A right-angle gearbox rides on the lift shaft at the head of a palletizing robot, and something must keep its case from turning with the shaft. The shaft's axis lies 220 mm above a steel head plate. The gearbox's flat front face is 60 mm in front of the axis and has four M8 threads, 80 apart across and 100 apart in height, centred on the axis. Lift chains run past on either side, with 150 mm free between them. The torque reaches 510 N m at peak and changes direction with each start and stop. The shaft has its own bearings, which must not be strained by small errors in the gearbox's position. One goes into each robot, 60 a year.

A single flat plate, welded upright on the head plate and screwed to the gearbox's face, takes the torque as an upright push or pull. Its middle is 66 mm from the shaft, so the force is 510 / 0.066 = 7.7 kN.

In 12 mm S235, 110 wide, the section through two 9 mm holes is (110 − 18) × 12 = 1,104 mm². That makes 7 MPa. The plate is stiff in its own plane, where the torque acts, and much softer across it, so it gives a little when the gearbox's face is not quite true.

Its width leaves 20 mm to each chain. At 285 high it ends 15 mm above the upper holes' centres. The laser cuts the outline, with 10 mm radii at the top, and the four holes are made in a jig.

CAD program (FreeCAD, mm):

```python
"""Torque plate, drawn lying flat: x runs across from its middle, y up from the head plate, and z through its thickness toward the gearbox."""

import FreeCAD as App
import Part
from FreeCAD import Vector

CLEAR = {3: 3.4, 4: 4.5, 5: 5.5, 6: 6.6, 8: 9, 10: 11, 12: 13.5, 16: 17.5}


def grid(xs, ys):
    return [(x, y) for x in xs for y in ys]


HEAD_Z = 3540
HEAD_T = 20
DRIVE_Z = 3780
TORQUE_W, TORQUE_T, TORQUE_H, TORQUE_SCREWS = 110, 12, 285, grid((-40, 40), (-50, 50))


plate = Part.makeBox(TORQUE_W, TORQUE_H, TORQUE_T, Vector(-TORQUE_W / 2, 0, 0))
corners = [
    e for e in plate.Edges
    if abs(e.CenterOfMass.y - TORQUE_H) < 1e-6 and abs(e.CenterOfMass.z - TORQUE_T / 2) < 1e-6
]
plate = plate.makeFillet(10, corners)

drive_y = DRIVE_Z - HEAD_Z - HEAD_T
holes = [
    Part.makeCylinder(CLEAR[8] / 2, TORQUE_T + 2, Vector(x, drive_y + y, -1))
    for x, y in TORQUE_SCREWS
]

result = plate.cut(holes)
Part.show(result)
```
